Between greasings, a ball screw 12 mm in diameter should keep an oil film, and this part wipes it on while the screw turns at up to 3,000 rpm. Two of them share a round recess in the carriage's end, 18 mm across and 3.5 mm deep on the screw's axis, shut by a plate with a 14 mm bore. They must not turn with the screw. The screw stays in the machine when they are renewed, so they have to go on from the side. With two in each slide, 3,000 are used a year.

Felt holds oil and gives way to the screw's grooves, and a simple tool stamps it from 2 mm strip.

All three fits come from making it slightly too big. The 18.4 mm outside is squeezed into the 18 mm recess, the 11.6 mm bore grips the 12 mm screw, and two thicknesses, 4 mm in all, are pressed into 3.5 mm by the plate. The outer grip and the end pressure keep the ring from turning.

A mouth 10 mm wide makes it a C. That is narrower than the screw, but soft felt opens far enough to slip over it, and about two thirds of the bore is left to wipe.

The model, in build123d:

```python
"""Lubricating ring."""

from build123d import *

SCREW_D = 12
OIL_RECESS_D = 18
OIL_RING_T = 2
OIL_RING_MOUTH = 10
OIL_RING_D, OIL_RING_BORE = OIL_RECESS_D + 0.4, SCREW_D - 0.4  # free sizes: the recess and the presser plate squeeze the rings onto the screw

with BuildPart() as oil_ring:
    with BuildSketch():
        Circle(OIL_RING_D / 2)
        Circle(OIL_RING_BORE / 2, mode=Mode.SUBTRACT)
        Rectangle(OIL_RING_MOUTH, OIL_RING_D, align=(Align.CENTER, Align.MAX), mode=Mode.SUBTRACT)
    extrude(amount=OIL_RING_T)

result = oil_ring.part
```
